We need 100,000 small driving gears a year for the motor of a steering servo. Each sits on a plain 1 mm steel shaft that stands 2 mm out of the motor's face, of which the first 0.6 mm is taken by a bearing boss, and turns inside a fixed 2.8 mm bore that is closed 2.2 mm above the face. At 7.2 mm centres it drives a 63-tooth plastic wheel of module 0.2, 22.5° pressure angle and 12.8 mm tip diameter, lying 1.0 to 1.7 mm above the motor's face, at 7:1; the motor reaches 20,600 rpm and stalls at 2.8 mN m.

Seven to one against 63 teeth means nine teeth, on a pitch diameter of only 1.8 mm. With standard teeth the root would lie at about 0.65 mm radius and leave 0.16 mm of wall over the shaft. A profile shift of +0.65 moves the root out to 0.72 mm, for a wall of 0.23 mm. The tip becomes 2.38 mm, which leaves 0.21 mm to the bore around it.

Such a thin wall has to carry a press fit, so it is brass. Drawn pinion rod brings the teeth ready made; it is faced, drilled and parted off in a collet. The bore is reamed to 0.985 mm, up to 0.015 mm tight on the shaft, with a small lead-in at the bottom.

At 1.3 mm long, it ends flush with the shaft, clears the boss by 0.1 mm, and overlaps the wheel by 0.3 mm on each side.

The model, in build123d:

```python
"""Motor pinion. Its lower end is z = 0, which lies 0.7 mm above the motor's face."""

import math
from collections import namedtuple
from build123d import *

LEAD_IN = 0.3
Teeth = namedtuple("Teeth", "module count shift tip_d foot_d turn")
PRESSURE_ANGLE, BACKLASH = 22.5, 0.03  # least backlash of the pair, in mm; half of it is taken off this gear's teeth
PINION_0 = Teeth(0.2, 9, 0.65, 2.38, 1.6, 0)
PINION_BORE_D, PINION_L, PINION_CHAMFER = 0.985, 1.3, 0.05


def polar(r, degrees):
    return r * math.cos(math.radians(degrees)), r * math.sin(math.radians(degrees))


def level(z):
    return Plane.XY.offset(z)


def rod(d, z0, z1, at=((0, 0),), mode=Mode.ADD, taper=0):
    """Round bosses or holes in the part that is being built, from z0 to z1."""
    with BuildSketch(level(z0), mode=Mode.PRIVATE) as outline:
        with Locations(*at):
            Circle(d / 2)
    extrude(outline.sketch, amount=z1 - z0, taper=taper, mode=mode)


def mouth(d, z, way, size=LEAD_IN, at=((0, 0),)):
    """A lead-in chamfer on holes that start at z and run up (1) or down (-1)."""
    with Locations(*[(x, y, z + way * size / 2) for x, y in at]):
        Cone(d / 2 + size * (way > 0), d / 2 + size * (way < 0), size, mode=Mode.SUBTRACT)


def toothed(teeth, z):
    """The outline of a spur gear at height z. Inside the base circle the flanks are radial; one arc joins each to the next."""
    module, count, shift, tip_d, foot_d, turn = teeth
    angle, pitch = math.radians(PRESSURE_ANGLE), 360 / count
    base_r, foot_r, tip_r = module * count / 2 * math.cos(angle), foot_d / 2, tip_d / 2

    def roll(r):
        return math.acos(min(base_r / r, 1))

    def half_tooth(r):
        at_pitch = (math.pi / 2 + 2 * shift * math.tan(angle) - BACKLASH / 2 / module) / count
        return math.degrees(at_pitch + math.tan(angle) - angle - math.tan(roll(r)) + roll(r))

    half_gap = math.radians(pitch / 2 - half_tooth(foot_r))
    root_r = foot_r * (math.cos(roll(foot_r)) - math.sin(half_gap)) / math.cos(half_gap + roll(foot_r))
    radii = [foot_r + (tip_r - foot_r) * (k / 7) ** 1.5 for k in range(8)]
    rising = [polar(r, -half_tooth(r)) for r in radii]
    falling = [polar(r, half_tooth(r)) for r in reversed(radii)]
    with BuildSketch(level(z), mode=Mode.PRIVATE) as outline:
        with BuildLine(mode=Mode.PRIVATE) as tooth:
            Spline(*rising)
            ThreePointArc(rising[-1], (tip_r, 0), falling[0])
            Spline(*falling)
            ThreePointArc(falling[-1], polar(root_r, pitch / 2), polar(foot_r, pitch - half_tooth(foot_r)))
        make_face([edge.rotate(Axis.Z, (k + turn) * pitch) for k in range(count) for edge in tooth.edges()])
    return outline.sketch


# Parted from drawn brass pinion rod, and pressed on the motor's shaft
with BuildPart() as pinion:
    extrude(toothed(PINION_0, 0), amount=PINION_L)
    rod(PINION_BORE_D, 0, PINION_L, mode=Mode.SUBTRACT)
    mouth(PINION_BORE_D, 0, 1, PINION_CHAMFER)

result = pinion.part
```
